Where a conduit of 48 mm and a 25 mm cable bundle enter a robot's hollow forearm from behind, oil from the gear casing must stay out. Distances run rearward from the forearm shaft's end face. The shaft has a 94 bore, 13 deep, with a 4 mm chamfer for an O-ring. A gear wheel with a 94 bore lies on that face and is 22 thick there; it must be centred on the shaft, and its M10 screw heads leave a free circle of 114. The fixed cover carries a lip seal for a 110 shaft between 70 and 82, and ends at 94. The parts turn ±300° at 170°/s. Quantity: 1,000 yearly.

One turned part can do three jobs here: line the cable passage, centre the wheel and give the seal a surface to run on.

The bore is 84, against the 73 mm that conduit and cables need side by side. Outside there are three steps:

- **Pilot:** 93.95 across and 12 long. It slides into the shaft's bore, through the O-ring in the chamfer, and so centres the wheel.
- **Press seat:** 94.09, held tight in the wheel, so both go on as one.
- **Land:** 110, from the wheel's face to 96 mm, 2 mm beyond the cover. Its shoulder rests on the wheel and clears the screw heads by 2 mm.

The land is ground and hard chromed, because the seal rubs on it. C45 suits both the press fit and the chrome. A 3 mm chamfer at the rear mouth keeps the turning edge from cutting the conduit.

CAD program (FreeCAD, mm):

```python
"""Cable sleeve. It lies along z, which points rearward; the forearm shaft's end face is at z = 142."""

import math

import FreeCAD as App
import Part
from FreeCAD import Vector

PLAY = 0.05  # off a spigot or a running shaft
TIGHT = 0.09  # on a shaft that is pressed into a milled or a large bore


def chamfered(profile):
    """A profile's corners (r, z); a third number chamfers that corner."""
    corners = []
    for before, (r, z, *size), after in zip([profile[-1], *profile], profile, [*profile[1:], profile[0]]):
        for other in (before, after) if size else ():
            run = math.hypot(other[0] - r, other[1] - z)
            corners.append((r + (other[0] - r) * size[0] / run, z + (other[1] - z) * size[0] / run))
        corners += [] if size else [(r, z)]
    return corners


def turned(profile):
    """Revolves a lathe profile, with chamfered corners, about z."""
    points = [Vector(r, 0, z) for r, z in chamfered(profile)]
    face = Part.Face(Part.makePolygon([*points, points[0]]))
    return face.revolve(Vector(0, 0, 0), Vector(0, 0, 1), 360)


REAR_BEARING_4 = (150, 210, 38)
REAR_SEAL_4 = (110, 130, 12)
REAR_SEAT_4 = 104
GEAR_COVER_BOSS = 236
SHAFT_END = REAR_SEAT_4 + REAR_BEARING_4[2]
SLEEVE_PILOT = 94
SLEEVE_PILOT_L = 12
WHEEL_4_WEB = 164
SLEEVE = [(42, SHAFT_END - SLEEVE_PILOT_L, 1), ((SLEEVE_PILOT - PLAY) / 2, SHAFT_END - SLEEVE_PILOT_L, 1), ((SLEEVE_PILOT - PLAY) / 2, SHAFT_END), ((SLEEVE_PILOT + TIGHT) / 2, SHAFT_END + 1),
          ((SLEEVE_PILOT + TIGHT) / 2, WHEEL_4_WEB), (REAR_SEAL_4[0] / 2, WHEEL_4_WEB), (REAR_SEAL_4[0] / 2, GEAR_COVER_BOSS + 2, 2), (42, GEAR_COVER_BOSS + 2, 3)]

result = turned(SLEEVE)
Part.show(result)
```
